This is the load-bearing core of a robot's forearm, between the roll joint behind it and the wrist joint. Origin where the wrist's axis (along y) crosses the forearm's axis (z).

Each joint offers a torque sensor: a disc 59 across and 6 thick, held through its rim by four M4 screws on a 48 circle, at 45° to x, and clocked by a 3 mm pin on the same circle at +x. The middle 40 mm must stay free. The roll joint's disc fills z = -230.5 to -224.5, the wrist's fills y = 56 to 62. The part lies beyond each.

Wrist, hand and 3 kg of load bend it by about 20 N m. Tilt at the gripper matters more than strength.

Printed covers surround it. From z = -130 to -60 they leave a rounded space 53 wide in x, from y = 52 to 92 (only to 86 at z = -130), and a 3.5 mm cable must pass beside the part from one joint's centre to the other's. The covers need fixing points. One a year.

The two seats stand at right angles and 56 mm apart sideways, so the part is a bent neck with a round seat at each end. For a single piece I mill it from a block of 7075-T6, in five set-ups; a casting would need a pattern.

The neck is 36 wide and 24 deep, from y = 56 to 80. That leaves about 8 mm at each side within the covers, enough for the cable. Under 20 N m its stress is 20,000 / (36 · 24² / 6) = 6 MPa. It is about 190 mm long between the seats. Taken as 24 deep all the way, it tilts by 20,000 · 190 / (71,000 · 41,500) = 1.3 mrad, or 0.4 mm at a gripper 330 mm from its middle.

Each seat is a recess of 59.06, 6 deep, with 10 mm of metal behind it for the screws and a 40 mm bore for the sensor's free middle. The neck rises from y = 22, just outside that bore, so the cable can leave it. Radii of 12 mm join the neck to the wrist's seat. On the roll joint's seat it stands square, because two screw heads lie only 1.5 mm from it; even trebled in that corner, 6 MPa is little for 7075-T6.

M3 threads in the neck's sides and back take the covers.

The part in FreeCAD (millimetres):

```python
"""Forearm frame."""

import math
import FreeCAD as App
import Part
from FreeCAD import Vector

PITCH = {3: 0.5}  # ISO 261 coarse
CLEAR = {4: 4.5}  # ISO 273 medium
LEAD_IN = 0.5  # chamfer on bores, spigots and shaft ends
SLIP = 0.06  # play of a pilot, here added to the recess
UP, FORE, AFT, LEFT, RIGHT = Vector(0, 0, 1), Vector(1, 0, 0), Vector(-1, 0, 0), Vector(0, 1, 0), Vector(0, -1, 0)


def polar(r, angle, z=0):
    return Vector(r * math.cos(math.radians(angle)), r * math.sin(math.radians(angle)), z)


def circle_of(d, count, z=0, start=0):
    """The places of a bolt circle."""
    return [polar(d / 2, start + 360 * k / count, z) for k in range(count)]


def rounded(body, radius, *centres):
    """Rounds the edges that have their middles at the centres."""
    return body.makeFillet(radius, [e for e in body.Edges if any(e.CenterOfMass.distanceToPoint(c) < 1e-3 for c in centres)])


def bore(body, d, spots, way, depth):
    """Round openings that are milled, cut or printed."""
    return body.cut([Part.makeCylinder(d / 2, depth, spot, way) for spot in spots])


def seat(body, d, spot, way, depth):
    """A bored seat with a lead-in."""
    body = bore(body, d, [spot], way, depth)
    return body.cut(Part.makeCone(d / 2 + LEAD_IN, d / 2 - LEAD_IN, 2 * LEAD_IN, spot, way))


def blind(body, size, core, spots, way, depth, deep):
    """Blind holes: size wide to depth, then core wide to deep, with a drill point."""
    tools = []
    for spot in spots:
        tool = Part.makeCylinder(size / 2, depth, spot, way)
        tools.append(tool.multiFuse([
            Part.makeCylinder(core / 2, deep - depth, spot + way * depth, way),
            Part.makeCone(core / 2, 0, 0.3 * core, spot + way * deep, way),
        ]))
    return body.cut(tools)


def tapped(body, size, spots, way, depth):
    return blind(body, size, round(size - PITCH[size], 1), spots, way, depth, depth + 3 * PITCH[size])


def dowel_hole(body, size, spots, way, depth):
    return blind(body, size, round(size - 0.2, 1), spots, way, depth, depth + 1)


FOREARM = 384
PILOT_DEEP = 2
SENSOR_T = 4
DOWEL_IN = 4

# small cartridge
FLANGE_D, RIM_D, SPOKES = 56, 40, 4
OUT_PCD, OUT_SCREW, DOWEL, SEAT_T = 48, 4, 3, 14
SENSOR_D = FLANGE_D + 3

WRIST_ACROSS = 58  # from the link's middle plane to the joint's output face at the wrist
A5_FACE = -155.5
FOREARM_WEB = 18
FOREARM_BACK, FOREARM_HEAD = 80, 35
SHELL_SCREWS = [(FOREARM_WEB, 33, -208), (FOREARM_WEB, 54, -166), (FOREARM_WEB, 63, -62)]
SHELL_THREAD = 7


def output_seat(body, at, way):
    """Recess, bolt circle and dowel hole for the rim of a cartridge's torque sensor; its spokes and boss stand free in the bore."""
    place = App.Placement(at, App.Rotation(UP, way))
    thick = SEAT_T - SENSOR_T
    body = seat(body, SENSOR_D + SLIP, at - way * PILOT_DEEP, way, PILOT_DEEP + SENSOR_T)
    body = bore(body, RIM_D, [at + way * SENSOR_T], way, thick)
    spots = [place.multVec(p) for p in circle_of(OUT_PCD, SPOKES, SENSOR_T, 180 / SPOKES)]
    body = bore(body, CLEAR[OUT_SCREW], spots, way, thick)
    return dowel_hole(body, DOWEL + 0.02, [place.multVec(Vector(OUT_PCD / 2, 0, SENSOR_T))], way, DOWEL_IN + 0.5)


def side_screws(body):
    for side, way in ((1, AFT), (-1, FORE)):
        body = tapped(body, 3, [Vector(side * x, y, z) for x, y, z in SHELL_SCREWS], way, SHELL_THREAD)
    return body


COVER_SCREWS = [Vector(0, FOREARM_BACK, -108), Vector(0, FOREARM_BACK, -72)]  # on the forearm's back

face, r, back = -FOREARM - A5_FACE, FLANGE_D / 2 + 4, FOREARM_BACK
low, high, inner = face - PILOT_DEEP, face + SEAT_T, WRIST_ACROSS - PILOT_DEEP

# foot plate
middle = (low + high) / 2
foot = Part.makeBox(2 * r, r + 47, high - low, Vector(-r, -r, low))
foot = rounded(foot, r - 1, Vector(-r, -r, middle), Vector(r, -r, middle))
foot = rounded(foot, 14, Vector(-r, 47, middle), Vector(r, 47, middle))

# web
points = [(22, high), (47, high), (47, -200), (back, -128), (back, -70), (inner, -70), (inner, -128), (22, -166)]
wire = Part.makePolygon([Vector(-FOREARM_WEB, y, z) for y, z in points + points[:1]])
web = Part.Face(wire).extrude(FORE * (2 * FOREARM_WEB))
web = rounded(web, 20, Vector(0, inner, -128), Vector(0, 22, -166))
web = rounded(web, 30, Vector(0, 47, -200))
web = rounded(web, 40, Vector(0, back, -128))

# round head, with the sides of its neck as tangents
turn = math.atan2(-48, FOREARM_WEB) + math.acos(FOREARM_HEAD / math.hypot(FOREARM_WEB, 48))
touch_x, touch_z = FOREARM_HEAD * math.cos(turn), FOREARM_HEAD * math.sin(turn)
neck = Part.makePolygon([
    Vector(-touch_x, inner, touch_z),
    Vector(-FOREARM_WEB, inner, -48),
    Vector(-FOREARM_WEB, inner, -70),
    Vector(FOREARM_WEB, inner, -70),
    Vector(FOREARM_WEB, inner, -48),
    Vector(touch_x, inner, touch_z),
])
arc = Part.Arc(Vector(touch_x, inner, touch_z), Vector(0, inner, FOREARM_HEAD), Vector(-touch_x, inner, touch_z))
head = Part.Face(Part.Wire(neck.Edges + [arc.toShape()])).extrude(LEFT * (back - inner))
middle = (inner + back) / 2
head = rounded(head, 12, Vector(-FOREARM_WEB, middle, -48), Vector(FOREARM_WEB, middle, -48))

frame = foot.multiFuse([web, head]).removeSplitter()
frame = bore(frame, FLANGE_D + 2, [Vector(0, WRIST_ACROSS + SEAT_T, 0)], LEFT, back)
frame = output_seat(frame, Vector(0, 0, face), UP)
frame = output_seat(frame, Vector(0, WRIST_ACROSS, 0), LEFT)
frame = side_screws(frame)
frame = tapped(frame, 3, COVER_SCREWS, RIGHT, SHELL_THREAD)

result = frame.removeSplitter()
Part.show(result)
```
